A measuring machine with a granite bed stands on a welded frame with four corner legs. Design the leg. Heights count from its lower end, on its centre line.

- Below it: a 12 mm foot plate at height 0, tapped through on the centre line for an M20 levelling foot. The foot's stud rises 32 mm into the leg.
- Above it: an 80 mm wide square tube that crosses its top at height 310.
- Two 80 mm square rails meet its two inner faces, centred at height 60.
- Removable sheet panels, 1.5 mm thick, lie on its two outer faces. Each is held by M4 x 8 screws on the face's centre line at heights 40 and 280.
- Load: 6 kN straight down, half the machine, when it rocks on two feet.
- Dry indoor air; the frame is coated after welding.
- 240 a year.

The rails and the top tube are 80 mm square, so I take the same section for the leg. All faces then lie flush. It is S235 square tube, 80 x 80 x 5, sawn to 310 mm.

Strength doesn't decide the wall. At the screw holes about 1,400 mm² remain, so 6 kN gives 4.3 MPa. The panel screws do decide it: 5 mm holds seven turns of M4, so the panels screw straight into the leg without nuts or inserts. Four holes are tapped through, two in each outer face at 40 and 280 mm.

The top tube closes the upper end. The plate leaves its M20 hole open at the lower end, and hot air gets out there while the last seam is welded. A 5 mm vent at mid-length, in an inner face and clear of the rail below it, is a spare way out in case the threads are plugged against spatter. One drawing serves all four corners, because each leg is the last one turned by 90 degrees.

The model, in CadQuery:

```python
"""Leg. The origin lies on its centre line at mid-length, 155 mm above the lower end; z points up."""

import cadquery as cq

STAND_TOP, TUBE, TUBE_WALL, TUBE_R = 500, 80, 5, 10
LEG_Z = 110
LEG_L = STAND_TOP - TUBE - LEG_Z
VENT_D = 5
PANEL_ROWS = (150, 390)
PANEL_SCREW_D = 4


def tube(length):
    bore_w = TUBE - 2 * TUBE_WALL
    outside = cq.Workplane("XY").box(TUBE, TUBE, length).edges("|Z").fillet(TUBE_R)
    inside = cq.Workplane("XY").box(bore_w, bore_w, length).edges("|Z").fillet(TUBE_R - TUBE_WALL)
    return outside.cut(inside)


def make_leg():
    rows = [(0, z - LEG_Z - LEG_L / 2) for z in PANEL_ROWS]
    # Tapped holes for the panel screws, through the +x and +y walls
    end_panel = cq.Workplane("YZ").pushPoints(rows).circle(PANEL_SCREW_D / 2).extrude(TUBE)
    side_panel = cq.Workplane("XZ").pushPoints(rows).circle(PANEL_SCREW_D / 2).extrude(-TUBE)
    # Weld vent, through the -y wall
    weld_vent = cq.Workplane("XZ").circle(VENT_D / 2).extrude(TUBE)
    return tube(LEG_L).cut(end_panel).cut(side_panel).cut(weld_vent)


result = make_leg()
```
